Between a monitor's outlet pipe and its nozzle barrel we need a connecting piece, light because it hangs far out. Measure along the jet line from its rear joint face.

- Rear: a pipe flange, 122 mm across, with a sealed pilot of 87.85 mm, 11 mm long; eight M5 screws on a 108 mm circle, which reach 8 mm past the joint face; a 4 mm dowel on the same circle, midway between two screws, on the bracket's side.
- Front: the barrel enters with an M104 × 2 thread from 68 to 86 mm. Its 109 mm body follows, with an O-ring at 99 mm.
- Side: an actuator's bracket sits 58 mm from the jet line on two M5 screws, at 41 and 60 mm. It pulls with 1,200 N along the jet.
- A sliding sleeve comes back to 132 mm.

At the 2.4 MPa test, water pushes the barrel out with 22 kN. The depot must be able to unscrew the barrel. Fresh water, outdoors; 200 a year.

Nearly everything here is round and on one axis, so the piece is turned, from 6061 for its low weight, and anodised black.

The rear bore is 88 mm, for the flange's sealed pilot, and runs on as the waterway. The M5 holes round it are tapped 11 mm deep, so that all 8 mm of each screw, 1.6 times its diameter, find thread. Aluminium threads are weak, but at the test each screw carries π / 4 × 88² × 2.4 / 8 = 1,800 N. With half the length as metal, that is 1,800 / (π × 5 × 4) = 29 MPa in shear, which 6061 bears easily. A blind hole takes the dowel.

In front comes the M104 × 2 thread, then a 109.1 mm bore in which the barrel's O-ring seals. About 14 mm of thread is engaged. Taking half of that length as metal in shear, 22,000 / (π × 104 × 7) = 10 MPa.

The front end is a hexagon, 124 mm across flats, so a spanner can hold the collar while the barrel is unscrewed. It ends at 106 mm, 26 mm short of the sleeve.

On one side a flat is milled 58 mm from the jet line for the actuator's bracket. Its two M5 holes are blind and stop short of the water.

CAD program (CadQuery, mm):

```python
"""Nozzle collar. z runs along the jet, and the rear joint face lies at z = 178."""

import math
import cadquery as cq

PITCH = {3: 0.5, 4: 0.7, 5: 0.8, 6: 1, 16: 2}
EDGE = 0.5  # broken edges and lead-ins
SEAL_BORE = 88
LEAD_IN = 2  # length of the 20 degree cones that the rings pass
DOWEL_D = 4
DOWEL_L = 10
DOWEL_OUT = 4
FLANGE_SCREWS = 8
FLANGE_PHASE = 22.5
NOZZLE_PCD = 108
COLLAR_REAR, COLLAR_STEP, HEX_Z, COLLAR_FRONT = 178, 206, 268, 284
COLLAR_REAR_D, COLLAR_BAND_D, COLLAR_BAND_Z, COLLAR_D, HEX_AF, HEX_D = 123, 125, 198, 120, 124, 138
COLLAR_FLAT, COLLAR_FLAT_Z = 58, (210, 266)
COLLAR_TAP_L, BRACKET_TAP_L = 11, 8.5
BARREL_D = 109
BARREL_REAR = 246
BARREL_THREAD = 104
COLLAR_THREAD_END = 268
BRACKET_SCREWS_Z = (219, 238)


def tan(degrees):
    return math.tan(math.radians(degrees))


LEAD_OUT = 2 * LEAD_IN * tan(20)  # what a lead-in adds to a diameter


def turned(*corners):
    """A round piece about z, from its half section. A corner is (diameter, z) or (diameter, z, chamfer)."""
    points = [cq.Vector(c[0] / 2, c[1], 0) for c in corners]
    outline = []
    for k, (corner, point) in enumerate(zip(corners, points)):
        sides = (points[k - 1], points[(k + 1) % len(points)])
        outline += [point + (side - point).normalized() * corner[2] for side in sides] if len(corner) > 2 else [point]
    return cq.Workplane("XZ").polyline(outline).close().revolve(360, (0, 0, 0), (0, 1, 0))


def groove(root, outside, middle, width):
    return turned((root, middle - width / 2), (outside + 1, middle - width / 2), (outside + 1, middle + width / 2), (root, middle + width / 2))


def blind_hole(d, depth):
    """A drilled hole from z = 0 down, with the drill's point."""
    return turned((0, 1), (d, 1), (d, -depth), (0, -depth - d / 2 / tan(59)))


def tap_drill(d):
    return round(d - PITCH[d], 1)


def tapped_hole(d, depth):
    """A blind thread from z = 0 down, with its tap drill two pitches deeper."""
    thread = cq.Workplane("XY").circle(d / 2).extrude(-depth)
    return blind_hole(tap_drill(d), depth + 2 * PITCH[d]).union(thread)


def dowel_seat():
    return blind_hole(DOWEL_D, DOWEL_L - DOWEL_OUT + 1)


def at_points(places, tool):
    """Copies of a tool at the points of a workplane, with its z along the normal."""
    shape = tool.val()
    return places.eachpoint(lambda loc: shape.moved(loc), useLocalCoordinates=True)


def collar_blank():
    mouth = BARREL_D + 0.1
    return turned((SEAL_BORE + LEAD_OUT, COLLAR_REAR), (COLLAR_REAR_D, COLLAR_REAR, EDGE), (COLLAR_REAR_D, COLLAR_BAND_Z),
                  (COLLAR_BAND_D, COLLAR_BAND_Z, EDGE), (COLLAR_BAND_D, COLLAR_STEP, EDGE), (COLLAR_D, COLLAR_STEP), (COLLAR_D, HEX_Z),
                  (HEX_D, HEX_Z, EDGE), (HEX_D, COLLAR_FRONT, EDGE), (mouth + LEAD_OUT, COLLAR_FRONT), (mouth, COLLAR_FRONT - LEAD_IN), (mouth, COLLAR_THREAD_END + 1),
                  (BARREL_THREAD, COLLAR_THREAD_END - 1.5), (BARREL_THREAD, BARREL_REAR), (SEAL_BORE, BARREL_REAR, EDGE), (SEAL_BORE, COLLAR_REAR + LEAD_IN))


def collar_hexagon():
    """The corners of the hexagon, which has two of its flats across x."""
    radius = HEX_AF / 2 / math.cos(math.radians(30))
    angles = [math.radians(30 + 60 * k) for k in range(6)]
    return [(radius * math.cos(a), radius * math.sin(a)) for a in angles]


def hexagon_waste():
    """What is milled from the collar's front: the six flats, each with both its edges broken."""
    front = cq.Workplane("XY", origin=(0, 0, HEX_Z))
    flats = (
        front.polyline(collar_hexagon()).close()
        .extrude(COLLAR_FRONT - HEX_Z)
        .faces("|Z").edges().chamfer(EDGE)
    )
    return front.circle(HEX_D / 2).extrude(COLLAR_FRONT - HEX_Z).cut(flats)


flat_plane = cq.Workplane("YZ", origin=(COLLAR_FLAT, 0, 0))
rear_plane = cq.Workplane(cq.Plane(origin=(0, 0, COLLAR_REAR), xDir=(1, 0, 0), normal=(0, 0, -1)))

flat_waste = (
    flat_plane.center(0, sum(COLLAR_FLAT_Z) / 2)
    .rect(COLLAR_D, COLLAR_FLAT_Z[1] - COLLAR_FLAT_Z[0])
    .extrude(COLLAR_D)
)
bracket_screws = flat_plane.pushPoints([(0, z) for z in BRACKET_SCREWS_Z])
flange_screws = rear_plane.polarArray(NOZZLE_PCD / 2, FLANGE_PHASE, 360, FLANGE_SCREWS)
dowel = rear_plane.pushPoints([(NOZZLE_PCD / 2, 0)])

collar = (
    collar_blank()
    .cut(groove(BARREL_THREAD - 4, BARREL_THREAD - 0.5, BARREL_REAR + 2, 4))  # thread relief
    .cut(hexagon_waste())
    .cut(flat_waste)
    .cut(at_points(bracket_screws, tapped_hole(5, BRACKET_TAP_L)))
    .cut(at_points(flange_screws, tapped_hole(5, COLLAR_TAP_L)))
    .cut(at_points(dowel, dowel_seat()))
)

result = collar
```
